- Seals the flat joint between a water valve's body and its bonnet. 4,000 a year, one per valve.
- It lies in a recess in the body's top face. The bonnet's flat face closes the recess, and the two faces meet solidly around it.
- Datum: centre of the joint, X along the pipe, Y across it.
- Recess after epoxy coating: 2 mm deep, 4.5 mm wide. Its centre line is an octagon with corners at (±30.5, ±46.5) and (±14.5, ±70), rounded to 10 mm.
- Six M10 screws stand just outside that line, at (±28, ±63) and (±38, 0). Around each, the recess widens into a round pocket of 16.5 mm, equally deep.
- The gasket is laid in loose before the bonnet comes down and must keep its place until the screws are in.
- Drinking water, or heating water up to 115 °C; 16 bar in service, 24 bar on test, from inside.

The faces close solidly, so the recess depth sets the squeeze and the rubber must have room to spread. EPDM suits hot water and is available in drinking-water grades.

The section is a flat band, 3 mm wide and 2.25 mm high, with a rounded bead along its middle rising to 2.7 mm. In the 2 mm recess the bead is squeezed by 0.7 / 2.7 = 26%, and the flat part by only 11%. The section's area is about 7.5 mm² in a recess of 4.5 × 2 = 9 mm². A band as wide as the recess would have 4.5 × 2.25 = 10.1 mm² and hold the joint open.

A loop, 15 mm outside with an 11 mm hole, sits in each screw pocket with 0.75 mm of play a side. The six loops keep the ring from straying into the pockets before the screws arrive. They stay at 2.25 mm, since the bead does the sealing inside the screws.

Sheet could not give the raised bead, so the gasket is pressed in a mould. This parts at half the band's height, which keeps flash on the sides, off the sealing faces.

The part in build123d (millimetres):

```python
"""Bonnet gasket. A ring with a rounded sealing bead, and lower loops that locate it at the screws.
Heights are from its underside, which lies on the recess's floor, 2 mm below the joint face."""

from build123d import *

corner_x = 28
corner_y = 63
middle_x = 38
screw_hole = 11
groove_corners, groove_bend = ((30.5, 46.5), (14.5, 70)), 10  # a quarter of the gasket's centre line
groove_w = 5
loop_d = 17
gasket_t, bead_h, gasket_room = 2.25, 2.7, 1
screw_places = [(s * x, y) for s in (1, -1) for x, y in ((corner_x, -corner_y), (middle_x, 0), (corner_x, corner_y))]


def level(part, z):
    """The edges that lie at height z."""
    return part.edges().filter_by(lambda e: abs(e.bounding_box().min.Z - z) + abs(e.bounding_box().max.Z - z) < 0.01)


def gasket_line(grow):
    """What the gasket's centre line encloses, grown by so much."""
    with BuildSketch() as plan:
        half = [*groove_corners, *[(-x, y) for x, y in groove_corners[::-1]]]
        Polygon(*half, *[(-x, -y) for x, y in half], align=None)
        fillet(plan.vertices(), groove_bend)
        offset(amount=grow)
    return plan.sketch


def groove_outline(inset=0):
    """The gasket's recess: a ring with a loop at each screw."""
    with BuildSketch() as plan:
        add(gasket_line(groove_w / 2 - inset))
        with Locations(screw_places):
            Circle(loop_d / 2 - inset)
        add(gasket_line(inset - groove_w / 2), mode=Mode.SUBTRACT)
    return plan.sketch


bead_w = groove_w - 2 * gasket_room - 0.4
with BuildPart() as gasket:
    with BuildSketch():
        add(gasket_line(bead_w / 2))
        add(gasket_line(-bead_w / 2), mode=Mode.SUBTRACT)
    extrude(amount=bead_h)
    fillet(level(gasket, bead_h), 1)
    with BuildSketch():
        add(groove_outline(gasket_room))
        with Locations(screw_places):
            Circle(screw_hole / 2, mode=Mode.SUBTRACT)
    extrude(amount=gasket_t)

result = gasket.part
```
